A cover is needed for the open back of the reducer that tilts a robot's wrist, to keep grease in and coolant out to IP67. The reducer's rear face, taken as datum, is 156 mm in diameter with a 124 mm bore; its turning parts end 5 mm below the face. It has eight M5 threads on a 142 mm circle and a groove for a 2.5 mm O-ring between 127 and 134 mm diameter. The cover sits on the outside of the wrist, where it brushes against workpieces and fixtures, so nothing should catch. It carries no load but the odd knock, and its weight hangs at the end of the arm. 300 a year.

Light and round points to aluminium bar, turned, with eight holes drilled afterwards.

The disc is 156 mm across, flush with the case, and 10 mm thick at the rim. That height buries the M5 heads: they seat 4.5 mm above the joint and end 0.5 mm under the surface. The flat face stays on the case metal to metal and closes the O-ring's groove, which lies inside the screw holes, so no thread needs sealing.

A spigot 2 mm long and 0.12 mm under the bore centres the cover and stays 3 mm clear of the turning parts. Behind it the middle is recessed to 112 mm diameter, which saves weight and leaves an end wall of 5 mm, stout enough for knocks. The outer edge has a 0.8 mm chamfer.

The part in build123d (millimetres):

```python
"""Round cover."""

import math
from typing import NamedTuple
from build123d import *

def near(y, x=0, z=0):
    return Plane((x, y, z), (1, 0, 0), (0, -1, 0)).location


def polar(radius, *angles):
    return tuple((radius * math.cos(math.radians(a)), radius * math.sin(math.radians(a))) for a in angles)


def circle(count, radius, start=0):
    return polar(radius, *(start + 360 * k / count for k in range(count)))


PITCH = {3: 0.5, 4: 0.7, 5: 0.8, 6: 1, 8: 1.25, 10: 1.5, 12: 1.75, 14: 2, 16: 2}
CLEAR = {3: 3.4, 4: 4.5, 5: 5.5, 6: 6.6, 8: 9, 10: 11, 12: 13.5, 14: 15.5, 16: 17.5}
SINK = {3: 6.5, 4: 8, 5: 9.5, 6: 11, 8: 14.5, 10: 17.5, 12: 20, 14: 22.5, 16: 26}


class Bolts(NamedTuple):
    """Screws or dowels across a joint face, whose z points to their heads. grip: how much of their length lies above that face."""

    face: Location
    points: tuple
    size: int
    length: float
    grip: float

    @property
    def thread(self):
        return math.ceil(self.length - self.grip + 2 * PITCH[self.size])

    @property
    def drilled(self):
        return math.ceil(self.thread + 2 * PITCH[self.size])

    def within(self, frame):
        return self._replace(face=frame.inverse() * self.face)

    def places(self, z=0):
        return [self.face * Pos(x, y, z) for x, y in self.points]

    def heads(self, *frames):
        return [frame * place for frame in frames for place in self.places(self.grip)]

    def single(self, k):
        """One of them alone, as seen from the first."""
        (x, y), (u, v) = self.points[0], self.points[k]
        return self._replace(face=self.face * Pos(x, y), points=((u - x, v - y),))


class Turned(NamedTuple):
    """Outer and inner contour as (radius, z), both rising, and grooves as (floor diameter, from, to)."""

    outside: tuple
    inside: tuple
    grooves: tuple = ()


def stepped(z, *steps):
    """A contour from z through steps of (diameter, up to z)."""
    starts = (z, *(to for _, to in steps))
    return tuple(p for (d, to), start in zip(steps, starts) for p in ((d / 2, start), (d / 2, to)))


def contour(outside, inside=None, grooves=(), edge=0.5):
    """A turned section with its outer corners and bore mouths chamfered."""
    inside = inside or ((0, outside[0][1]), (0, outside[-1][1]))
    loop, sides = [Vector(p) for p in (*outside, *inside[::-1])], ([], [])
    for k, p in enumerate(loop):
        a, b = loop[k - 1] - p, loop[(k + 1) % len(loop)] - p
        size = min(edge, 0.4 * a.length, 0.4 * b.length)
        sharp = p.X > 0 and b.normalized().cross(a.normalized()).Z > 0.99
        sides[k >= len(outside)].extend((q.X, q.Y) for q in ((p + a.normalized() * size, p + b.normalized() * size) if sharp else (p,)))
    return Turned(tuple(sides[0]), tuple(sides[1][::-1]), grooves)


class Reducer(NamedTuple):
    """A two-stage cycloidal reducer: output face on z = 0, body toward -z. levels: its back, and where rear flange, discs and output flange begin."""

    name: str
    kilograms: float
    ratio: float
    case: tuple
    seat: float
    spigot: float
    radius: float
    bore: float
    levels: tuple
    pins: int
    seal: float  # bore of the carrier's O-ring, which lies inside every screw hole that leads out
    bearing: tuple = ()  # the two ball bearings of an input that no motor carries

    @property
    def o_ring(self):
        return self.spigot + 4

    @property
    def race(self):
        return self.radius - round(0.06 * self.radius + 2)

    @property
    def crank_circle(self):
        return round((self.race + self.bore / 2) / 2 + 2)

    @property
    def span(self):
        return self.race - self.bore / 2

    @property
    def throw(self):
        return round(self.radius / 80, 1)

    @property
    def race_width(self):
        return round(0.75 * (self.levels[2] - self.levels[1]))


FLOOR = Location()
LEAD = 0.8
FIT = 0.04
LARGE_FIT = 0.12  # play of turned spigots from 100 across
J5_GEARING = Reducer("cycloidal reducer, size 42N, 65:1, 412 N m", 5.6, 65, stepped(-56, (156, -42), (184, -32), (146 - FIT, -6)), -32, 146, 61, 16, (-51, -42, -32, -16), 32, 104, (15, 28, 7))
HEAD_HALF = 40
COVER_AT = near(J5_GEARING.case[0][1] - HEAD_HALF)
COVER = contour(stepped(-2, (2 * J5_GEARING.radius + 2 - LARGE_FIT, 0), (156, 10)), stepped(-2, (112, 5), (0, 10)), edge=LEAD)
COVER_SCREWS = Bolts(COVER_AT, circle(8, 71, 22.5), 5, 12, 4.5)


def revolved(face, points):
    """A solid of revolution about the face's z through (radius, z); a third number rounds that corner."""
    with BuildPart() as solid:
        with BuildSketch(Plane.XZ) as section:
            with BuildLine():
                Polyline(*[p[:2] for p in points], close=True)
            make_face()
            for p in points:
                if len(p) > 2:
                    fillet(section.vertices().sort_by_distance((p[0], p[1], 0))[0], p[2])
        revolve(axis=Axis.Z)
    return solid.part.moved(face)


def cut(*tools):
    add(list(tools), mode=Mode.SUBTRACT)


def turn(shape):
    """Starts a piece from its turned section."""
    add(revolved(FLOOR, (*shape.outside, *shape.inside[::-1])))
    for d, start, end in shape.grooves:
        cut(revolved(FLOOR, stepped(start, (d, end)) + stepped(start, (d + 8, end))[::-1]))


def cleared(bolts, sunk=0):
    """Clearance holes, counterbored to sunk above the heads' seat."""
    steps = stepped(-8, (CLEAR[bolts.size], bolts.grip), (SINK[bolts.size], bolts.grip + sunk)) if sunk else stepped(-8, (CLEAR[bolts.size], bolts.grip + 0.5))
    hole = revolved(FLOOR, ((0, -8), *steps, (0, steps[-1][1])))
    cut(*(hole.moved(place) for place in bolts.places()))


with BuildPart() as cover:
    turn(COVER)
    cleared(COVER_SCREWS.within(COVER_AT), sunk=8)

result = cover.part
```
